- Drives the hollow piston of an actuator along a rotating steel screw, Tr10 x 2.
- Datum: the piston's rear end face, positive rearward.
- Piston: 15.95 mm outside, M14 x 1 internal thread, 18 deep from the datum.
- At full extension the nut must catch a sleeve's rear end at the datum plane and pull it with up to 84 N. That end is flat from 16.9 mm diameter outward.
- Around the nut the narrowest bore is 18.3 mm.
- If the end switches fail: going out, the sleeve runs against a stop and the nut pulls on it with the whole stall load; going in, a 13 mm collar on the screw meets the nut at 3.
- Load 500 N in work and 2,000 N at stall, both ways; the screw turns at 340 rpm, greased for life.
- It has to be tightened into the piston with a spanner.
- 1,500 a year.

Sliding under load on a steel screw calls for bronze, so I turn the nut from phosphor bronze and cut both threads. Length sets the wear. At 19 mm there are 9.5 turns, each with about 28 mm2 of flank, so 500 N gives 1.9 MPa and a stall 7.5.

Most of that length hides inside the piston: a 16 mm spigot with an M14 x 1 thread. Behind it stands a head 3 mm long and 18 across. It is large enough to catch the sleeve beyond 16.9 and small enough for the 18.3 bore. In push its front face also bears on the piston's end, so the fine thread works mainly in pull.

Two flats, 16 apart, take the spanner and still leave most of the catching rim, 22 mm2. In a stall against the sleeve's stop it bears 2,000 / 22 = 91 MPa, which is below the bronze's yield. A relief of 12.6 lets the M14 thread seat fully. It is the thinnest place, 1.05 mm over the screw thread's root; even the whole stall load there would be 2,000 / 38 = 53 MPa.

CAD program (CadQuery, mm):

```python
"""Screw nut. Z runs rearward from the spigot's front end; the piston's rear end face, the brief's datum, is at z = 16."""

import math
import cadquery as cq

PISTON_THREAD_D = 14  # M14 x 1
NUT_D, NUT_L, NUT_SPIGOT_L, NUT_FLATS = 18, 19, 16, 16
LEAD = 2
NUT_CORE_D = 8
NUT_ROOT_D = 10.5
FLANK_ANGLE = 30
NUT_ROOT_W = 0.6
NUT_RELIEF = (PISTON_THREAD_D - 1.4, NUT_SPIGOT_L - 1.5, 1.5)


def thread_turn(root_d, mouth_d, root_w):
    """One right-hand turn of a trapezoidal groove, starting on +X at z = 0."""
    mouth_w = root_w + abs(mouth_d - root_d) * math.tan(math.radians(FLANK_ANGLE / 2))
    corners = [(root_d / 2, -root_w / 2), (mouth_d / 2, -mouth_w / 2), (mouth_d / 2, mouth_w / 2), (root_d / 2, root_w / 2)]
    helix = cq.Wire.makeHelix(LEAD, LEAD, root_d / 2)
    return cq.Workplane("XZ").polyline(corners).close().sweep(helix, isFrenet=True)


relief_d, relief_start, relief_w = NUT_RELIEF
spigot = cq.Workplane("XY").circle(PISTON_THREAD_D / 2).extrude(NUT_SPIGOT_L).faces("<Z").edges().chamfer(0.7)
relief = (
    cq.Workplane("XY", origin=(0, 0, relief_start))
    .circle((NUT_D + 1) / 2)
    .circle(relief_d / 2)
    .extrude(relief_w)
)
head = (
    cq.Workplane("XY", origin=(0, 0, NUT_SPIGOT_L))
    .circle(NUT_D / 2)
    .extrude(NUT_L - NUT_SPIGOT_L)
    .faces(">Z")
    .edges()
    .chamfer(0.4)
)
flats = cq.Workplane("XY").rarray(NUT_FLATS + NUT_D, 1, 2, 1).rect(NUT_D, NUT_D).extrude(NUT_L)
bore = cq.Workplane("XY").circle(NUT_CORE_D / 2).extrude(NUT_L)

nut = (
    spigot.cut(relief)
    .union(head)
    .cut(flats)
    .cut(bore)
    .edges(cq.selectors.RadiusNthSelector(0))
    .chamfer(0.4)
)

turn = thread_turn(NUT_ROOT_D, NUT_CORE_D - 0.4, NUT_ROOT_W)
for k in range(-1, NUT_L // LEAD + 1):
    nut = nut.cut(turn.translate((0, 0, k * LEAD)), clean=False)

result = nut
```
